Top plate for the gear case of a chain-driven pipe spinner, 40 a year. It holds the drive and the upper ends of two arm pivots. Origin on the drive's axis, x forward:

- Drive: spigot 119.94 mm, 10 mm long; eight M12 × 160 screws on a 186 mm circle, through a body of 145 mm. Reaction 3.2 kN·m.
- Pivot pins, 50 mm, at x = 283, y = ±270. Each presses with up to 70 kN. Their caps take two M8 screws, 37 mm ahead of and behind the pin.
- Side walls below, whose outer faces run through (227, 326), (75, 204) and (−170, 140), and the same on the other side.
- A rear plate, with its face at x = −170.

The arms carry brackets level with this plate; a corner of them swings to within 49.9 mm ahead of the pivots' line. Everything but drive and pins is joined for good.

The pins set the strength. With 70 kN on 50 × 15 mm the bearing pressure is 93 MPa, which S355 carries, so the plate is 15 mm thick. The same thickness gives the drive's M12 screws 15 mm of thread, and they need no nuts inside a closed case.

I laser cut the outline, then finish the pivot holes and the 120 mm spigot hole and tap the rest. Under 3.2 kN·m each of the eight screws sees 3,200 / (8 × 0.093) = 4.3 kN sideways.

The shape follows the walls and stands 6 to 7 mm outside them, as a ledge for the weld. At the rear it ends square against the rear plate. Round each pivot it widens, so that 45 mm of steel remains outside the hole. The front edge is straight, 48 mm ahead of the pivots: as far forward as it can go with nearly 2 mm left to the swinging brackets.

The part in OpenSCAD (millimetres):

```openscad
// Case top. Here the drive's axis lies at x = -1015, y = 0, and forward is -x; the underside is at z = 0.

$fn = 96;
eps = 0.1;

THIN_PLATE = 15;
PIN = 50;
CAP_SCREW_OUT = 12;
DRIVE_SPIGOT = 120;
CASE_BACK = -845;
PIVOT_X = -1298;
PIVOT_Y = 270;
SPROCKET_X = -1015;
REDUCER_BOLTS = 186;

PIVOTS = [[PIVOT_X, -PIVOT_Y], [PIVOT_X, PIVOT_Y]];

function polar(r, angle) = r * [cos(angle), sin(angle)];

function unit(v) = v / norm(v);

function flipped(corner) = [corner.x, -corner.y, corner[2]];

function circle_of(d, count, start = 0) =
    [for (k = [0 : count - 1]) polar(d / 2, start + 360 * k / count)];

// The points of an arc of radius r that rounds the corner p.
function rounded(before, p, after, r) =
    let (
        back = unit(before - p),
        ahead = unit(after - p),
        half = acos(back * ahead) / 2,
        centre = p + unit(back + ahead) * r / sin(half),
        from = p + back * r / tan(half) - centre,
        start = atan2(from.y, from.x),
        sweep = -sign(cross(back, ahead)) * (180 - 2 * half),
        steps = ceil(abs(sweep) * $fn / 360)
    )
    [for (k = [0 : steps]) centre + polar(r, start + sweep * k / steps)];

// Lines through corners (x, y, radius), with an arc where the radius is not 0.
function trace(corners) =
    let (n = len(corners), points = [for (c = corners) [c.x, c.y]])
    [for (k = [0 : n - 1])
        each corners[k][2] == 0
            ? [points[k]]
            : rounded(points[(k + n - 1) % n], points[k], points[(k + 1) % n], corners[k][2])];

// An outline that is symmetric about x, from the corners of one half.
module mirrored(half) {
    polygon(trace(concat(half, [for (k = [len(half) - 1 : -1 : 0]) flipped(half[k])])));
}

// Holes along z, through the plate.
module holes(d, points) {
    for (p = points)
        translate([p.x, p.y, -eps])
            cylinder(d = d, h = THIN_PLATE + 2 * eps);
}

function cap_screws(d) = [[-d / 2 - CAP_SCREW_OUT, 0], [d / 2 + CAP_SCREW_OUT, 0]];

function around(centres, pattern) = [for (c = centres, p = pattern) c + p];

REDUCER_SCREWS = around([[SPROCKET_X, 0]], circle_of(REDUCER_BOLTS, 8, 22.5));

module case_plate() {
    difference() {
        linear_extrude(THIN_PLATE)
            mirrored([
                [PIVOT_X - 48, -PIVOT_Y - 70, 46],
                [PIVOT_X + 50, -PIVOT_Y - 70, 40],
                [-1088, -210, 60],
                [CASE_BACK, -146, 0]
            ]);
        holes(PIN, PIVOTS);
    }
}

difference() {
    case_plate();
    holes(8, around(PIVOTS, cap_screws(PIN)));
    holes(DRIVE_SPIGOT, [[SPROCKET_X, 0]]);
    holes(12, REDUCER_SCREWS);
}
```
